The removable shaft of a meat mixer carries four paddles between two stubs. Positions run along its axis from the trough's middle; the end walls are at ±180 mm. At the idle end a 14.95 mm stub reaches in to −138 mm, with a 9 mm cross hole at −153. At the drive end a 9.8 mm pilot spans 139 to 145 mm, followed to 164 mm by a tongue 11.6 mm thick with a 7 mm cross hole at 153. An M6 × 20 wing screw goes through each hole. With both screws undone and the idle stub drawn out through its wall, the shaft must slide 5.5 mm toward the idle end, then lift straight off. Paddles 8 mm thick, with roots 48 mm wide and 11 mm from the axis, stand at −116 and 40 on one side and at −40 and 116 on the other. Seen from their tips they are skewed 30°, counter-clockwise at negative positions and clockwise at positive ones. Torque is 75 N m, in salty meat; 1,500 a year.

Lifting straight off means that the drive end must be open across the shaft. It gets a fork 12 mm wide and 18 mm deep, with a 10 mm pilot bore running 6 mm past its floor. The idle end gets a 15 mm socket, 36 mm deep, with a countersunk mouth to guide the stub.

The body is 32 mm 304 bar, 334 mm long. In plain torsion the full section sees 12 MPa, so the fork's cheeks set the diameter. The idle end stops 8 mm from its wall, enough for the 5.5 mm slide.

Four skew grooves, 8.2 mm wide with their floors 11 mm from the axis, hold the paddles at place and angle for welding. The wing screws seat on milled flats 14.5 mm from the axis and thread into one side only. Threads and bores are finished after welding, which would distort them.

The part in CadQuery (millimetres):

```python
"""Paddle shaft. A round socket at the idle end, an open fork at the drive end, which rocks on the stub's tongue; skew grooves jig the paddles."""

import cadquery as cq

M6 = 6
BREAK = 0.5  # chamfer on turned edges
SHAFT_D, SOCKET_X, FORK_X = 32, 172, 162  # solid bar; its idle end and its drive end, from the tub's middle
SOCKET_D, SOCKET_L, SOCKET_MOUTH = 15, 36, 18
FORK_W, FORK_L = 12, 18
PILOT_D = 10
PILOT_HOLE = 6
LEAD = 30  # angle of the lead-ins
LOCK_X, LOCK_SEAT, LOCK_FLAT = 153, 14.5, 20  # wing screws: place, height and length of their seat
SKEW = 30
BLADE = 8
ROOT_R, ROOT_W, GROOVE_W = 11, 48, BLADE + 0.2  # one paddle alone bears the rotor's whole torque
MID_X = 40
END_X = 116
PADDLES = [(-END_X, 180, 1), (-MID_X, 0, 1), (MID_X, 180, -1), (END_X, 0, -1)]

shaft = (
    cq.Workplane("YZ")
    .workplane(offset=-SOCKET_X)
    .circle(SHAFT_D / 2)
    .extrude(SOCKET_X + FORK_X)
    .edges("%CIRCLE")
    .chamfer(BREAK)
)
shaft = shaft.faces("<X").workplane().cskHole(SOCKET_D, SOCKET_MOUTH, 2 * LEAD, SOCKET_L)
shaft = shaft.faces(">X").workplane().hole(PILOT_D, FORK_L + PILOT_HOLE)
shaft = shaft.cut(
    cq.Workplane("XY", origin=(FORK_X - FORK_L / 2, 0, 0)).box(FORK_L, FORK_W, SHAFT_D)
)

for x, turn, hand in PADDLES:
    groove = (
        cq.Workplane("XY")
        .box(2 * ROOT_W, GROOVE_W, SHAFT_D, centered=(True, True, False))
        .rotate((0, 0, 0), (0, 0, 1), hand * SKEW)
        .translate((x, 0, ROOT_R))
        .rotate((0, 0, 0), (1, 0, 0), turn)
    )
    shaft = shaft.cut(groove)

locks = cq.Workplane("ZX", origin=(0, LOCK_SEAT, 0)).pushPoints([(0, -LOCK_X), (0, LOCK_X)])
shaft = shaft.cut(locks.rect(SHAFT_D, LOCK_FLAT).extrude(SHAFT_D, combine=False))
shaft = shaft.cut(locks.circle(M6 / 2).extrude(-LOCK_SEAT, combine=False))

result = shaft
```
